This part closes a robot drive's gear case and carries its motor and driver board. Datum: the motor's axis, on the case's rim; y toward the case's round end.

- Case: 128 mm wide, from y -62 to 127, with M5 threads at (±46, -42), (±52, 30) and (±38, 99). A plastic cover stands on its rim, 2.5 mm thick.
- Gearbox: a 50 mm neck rises 5 mm above the rim.
- Motor: 86 mm flange, a 50 mm spigot 3 mm long, and four M4 threads on a 77.5 mm circle. It must be in line with the neck.
- Board, on a 0.5 mm pad: M3 screws at (±53, 56) and (±26, 109), and an M4 post at (0, 63). Under the pad, the pins of two plugs need room 4 mm deep: 20 x 13 at (48.5, 43.5) and 38 x 13 at (0, 109), with corners rounded to 4.5 mm.
- 113 W must reach the case. Motor torque peaks at 4 Nm.

200 a year.

Neck and spigot are both 50 mm, so one straight bore can line them up. It needs 5 + 3 mm of length, and a 10 mm plate leaves 2 mm between them.

That solid plate is also the heat path. It is 6061, left bare, and lies flat on the case's rim. Its outline runs 3.5 mm inside the case's, 1 mm more than the cover's wall, so the cover drops round it.

The upper face must stay flat for the board's pad. The six M5 heads therefore sink into 5.5 mm counterbores, and two pockets 4 mm deep clear the plugs' pins. The board's threads go right through.

The motor's four M4 screws come from below, countersunk, because the flange covers their places on top.

Edge, bore and most holes are milled in one set-up from above, which keeps them true to each other. Then the underside is faced, and the motor's holes are drilled and countersunk there.

The model, in build123d:

```python
"""Gear lid. Its one bore centres the motor on the gearbox, its edge keeps the cover in place with some play, and it takes the heat of motor and board to the case.
The origin is on the motor's axis, 84 mm below the case's rim, so the lid lies from z = 84 to 94."""

import math
from collections import namedtuple
from build123d import *

CASE_HALF = 64
CROWN_Y = 63
CASE_BACK = -62
CASE_BACK_R = 40
CASE_Z1 = 84
LID_Z1 = 94
LID_SCREWS, LID_INSET, LID_EDGE = [(side * x, y) for side in (-1, 1) for x, y in ((46, -42), (52, 30), (38, 99))], 3.5, 1
MOTOR_PCD = 77.5
MOTOR_PILOT = 50
BOARD_SCREWS = [(side * x, y) for side in (-1, 1) for x, y in ((53, -7), (26, 46))]
BOARD_PLUGS = {"supply": (48.5, -19.5, 4.5), "motor": (0, 46, 28), "control": (-46, -26.5, 7), "encoder": (-20.5, -15.5, 5), "brake": (-31.5, -19.5, 7), "winding": (-9, -12.5, 5)}  # x, y, height
PIN_ROOMS, PIN_ROOM_DEPTH = {"supply": (20, 13), "motor": (38, 13)}, 4  # under the two plugs whose pins pass through the board
PITCH = {3: 0.5, 4: 0.7, 5: 0.8, 6: 1.0, 8: 1.25, 10: 1.5, 12: 1.75}
CLEAR = {3: 3.4, 4: 4.5, 5: 5.5, 6: 6.6, 8: 9, 10: 11}
LEAD_IN, REAM_LEAD_IN = 0.5, 0.3
Z = Vector(0, 0, 1)


def sin(angle):
    return math.sin(math.radians(angle))


def cos(angle):
    return math.cos(math.radians(angle))


def circle_of(d, count=4, start=45, about=(0, 0)):
    """Points of a bolt circle."""
    return [(about[0] + d / 2 * cos(start + k * 360 / count), about[1] + d / 2 * sin(start + k * 360 / count)) for k in range(count)]


def spot(at, up=Z, x=None):
    return Plane(origin=at, z_dir=up, x_dir=x).location


def outline(points, radius=0):
    """A polygon as a face; a third number on a point is that corner's own radius."""
    face = Face(Wire.make_polygon([p[:2] for p in points]))
    face = face if face.normal_at().Z > 0 else -face
    for p in points:
        if r := (p[2] if len(p) > 2 else radius):
            face = face.fillet_2d(r, [min(face.vertices(), key=lambda v: (Vector(v) - Vector(p[:2])).length)])
    return face


def panel(x0, x1, y0, y1, radius=0):
    return outline([(x0, y0), (x1, y0), (x1, y1), (x0, y1)], radius)


def barrel(d, z0, z1, at=(0, 0), mode=Mode.ADD):
    with Locations((*at, (z0 + z1) / 2)):
        Cylinder(d / 2, abs(z1 - z0), mode=mode)


def stepped(start, *steps, inside=False, edge=LEAD_IN):
    """The line (radius, z) of a shaft or bore, from (diameter, z where it ends); each edge that stands out gets a lead-in."""
    way, line = (-1 if inside else 1), []
    for k, (d, end) in enumerate(steps):
        rises = [way * (d - steps[n][0]) / 2 if 0 <= n < len(steps) else 2 * edge for n in (k - 1, k + 1)]
        a, b = (min(edge, rise * 0.6) if rise > 0 else 0 for rise in rises)
        line += [(d / 2 - way * a, start), (d / 2, start + a)] if a else [(d / 2, start)]
        line += [(d / 2, end - b), (d / 2 - way * b, end)] if b else [(d / 2, end)]
        start = end
    return line


def section(outside, inside=None):
    """The half section of a round piece, to be revolved about Z."""
    inside = inside or [(0, outside[0][1]), (0, outside[-1][1])]
    return Face(Wire.make_polygon([(r, 0, z) for r, z in [*outside, *inside[::-1]]]))


Bore = namedtuple("Bore", "at along d depth kind blind", defaults=("drill", False))  # kind: drill, ream, tap or sink (for a countersunk screw of size d)


def tapped(at, along, d, depth, blind=True):
    return Bore(Vector(at), Vector(along), d, depth, "tap", blind)


def drill_depth(bore):
    """How deep the drill's full diameter goes."""
    return bore.depth + (0 if not bore.blind else 2 * PITCH[bore.d] if bore.kind == "tap" else 1 if bore.kind == "ream" else 0)


def drill(bores):
    """Cuts these holes in the open part."""
    cuts = []
    for b in bores:
        r, deep = b.d / 2, drill_depth(b)
        core = {"tap": r - PITCH.get(b.d, 0) / 2, "ream": r - 0.03}.get(b.kind, r)
        line = [(r, -1), (r, b.depth)]
        if b.kind == "sink":  # ISO 10642
            head, r = 1.12 * b.d, CLEAR[b.d] / 2
            line = [(head, -1), (head, 0), (r, head - r), (r, b.depth)]
        if b.kind == "ream":
            line = [(r + REAM_LEAD_IN, -1), (r + REAM_LEAD_IN, 0), (r, REAM_LEAD_IN), (r, b.depth)]
        if deep > b.depth:
            line += [(core, b.depth), (core, deep)]
        cuts.append(spot(b.at, b.along) * Solid.revolve(section(line, [(0, -1), (0, deep + 0.6 * core * b.blind)]), 360, Axis.Z))
    add(cuts, mode=Mode.SUBTRACT)


def drive_face(half=CASE_HALF, crown=CROWN_Y, back=CASE_BACK, corner=CASE_BACK_R, inset=0):
    """The section of case and cover: a round crown over the driver board, flat sides, a rounded back."""
    half, back, corner = half - inset, back + inset, corner - inset
    with BuildSketch() as face:
        with BuildLine():
            ThreePointArc((half, crown), (0, crown + half), (-half, crown))
            Line((-half, crown), (-half, back + corner))
            RadiusArc((-half, back + corner), (corner - half, back), -corner)
            Line((corner - half, back), (half - corner, back))
            RadiusArc((half - corner, back), (half, back + corner), -corner)
            Line((half, back + corner), (half, crown))
        make_face()
    return face.sketch


def counterbore(points, d, z0, z1):
    for at in points:
        barrel(d, z0, z1, at, Mode.SUBTRACT)


def on_board(x, y):
    return x, y + CROWN_Y


def pin_rooms():
    """In the board's coordinates."""
    return [Pos(*BOARD_PLUGS[name][:2]) * panel(-w / 2, w / 2, -h / 2, h / 2, 4.5) for name, (w, h) in PIN_ROOMS.items()]


LID_COUNTERBORE, LID_T = (9.5, 5.5), LID_Z1 - CASE_Z1
LID_HOLES = [Bore(Vector(*p, LID_Z1), -Z, CLEAR[5], LID_T) for p in LID_SCREWS]
LID_HOLES += [tapped((*on_board(*p), LID_Z1), -Z, d, LID_T, False) for d, points in ((3, BOARD_SCREWS), (4, [(0, 0)])) for p in points]
LID_MOTOR_HOLES = [Bore(Vector(*p, CASE_Z1), Z, 4, LID_T, "sink") for p in circle_of(MOTOR_PCD)]

with BuildPart() as lid:
    extrude(Pos(0, 0, CASE_Z1) * drive_face(inset=LID_INSET), LID_T)
    chamfer(lid.edges().group_by(Axis.Z)[-1], LID_EDGE)
    revolve(section(stepped(CASE_Z1, (MOTOR_PILOT, LID_Z1), inside=True)), Axis.Z, mode=Mode.SUBTRACT)
    extrude([Pos(0, CROWN_Y, LID_Z1) * room for room in pin_rooms()], PIN_ROOM_DEPTH, dir=-Z, mode=Mode.SUBTRACT)
    counterbore(LID_SCREWS, LID_COUNTERBORE[0], LID_Z1 - LID_COUNTERBORE[1], LID_Z1)
    drill(LID_HOLES + LID_MOTOR_HOLES)

result = lid.part
```
